The arm of a vacuum lifter turns by hand on a steel spindle, and this bearing holds the spindle in the lifter's head. The seat is a 72 mm bore in an 8 mm plate, with a recess of 94 mm, 1 mm deep, in the underside. The spindle has a 65.8 mm journal and below it a 92 mm flange, whose upper face lies 9.5 mm under the plate's top face. A wear plate with a 67 mm hole lies flat on that top face and must not be lifted. A flat load pulls the spindle sideways with 3,400 N and tips it with about 350 Nm, which presses one edge of its flange upward with some 3,700 N. It runs greased, outdoors; 150 a year.

Both the sideways pull and the upward push have to be taken in one place, so this is a flanged bush of phosphor bronze, turned from cored bar because most of the middle is bore.

The body is 72.09 mm outside for its press fit. Pressing closes the 66 mm bore by about 0.08 mm, leaving 0.12 mm of play on the journal. The 3,400 N over 66 x 7.7 mm is under 7 MPa.

The flange matches the spindle's 92 mm and is 2 mm thick. It stands 1 mm proud of the underside, so the spindle runs on bronze and not on the plate, with 0.5 mm of end play between machined faces. Two coats of powder, on the plate's top face and in its recess, leave 0.34 mm of it. The tipping load lands near its rim, where some local bedding-in is to be expected; a proof load must show how much.

The body is 6.7 mm long in a 7 mm seat, so its end stays at least 0.3 mm below the wear plate.

The model, in CadQuery:

```python
"""Rotation bush."""

import cadquery as cq

ROTATION_BUSH_PRESS = 0.09
JOURNAL_D = 66
ROTATION_BUSH_D = 72
THRUST_D = 92
THRUST_T = 2
SEAT_T = 7

LEAD_IN = 0.5


def bush_section(bore_d, d, press, flange_d, flange_t, length):
    """A flanged bush that stands on its flange, with lead-ins; d is the seat that it is pressed into."""
    a, b, top = bore_d / 2, (d + press) / 2, flange_t + length
    return [(a + LEAD_IN, 0), (flange_d / 2, 0), (flange_d / 2, flange_t), (b, flange_t), (b, top - LEAD_IN), (b - LEAD_IN, top), (a + LEAD_IN, top), (a, top - LEAD_IN), (a, LEAD_IN)]


ROTATION_BUSH = bush_section(JOURNAL_D, ROTATION_BUSH_D, ROTATION_BUSH_PRESS, THRUST_D, THRUST_T, SEAT_T - 0.3)

result = cq.Workplane("XZ").polyline(ROTATION_BUSH).close().revolve(360, (0, 0), (0, 1))
```
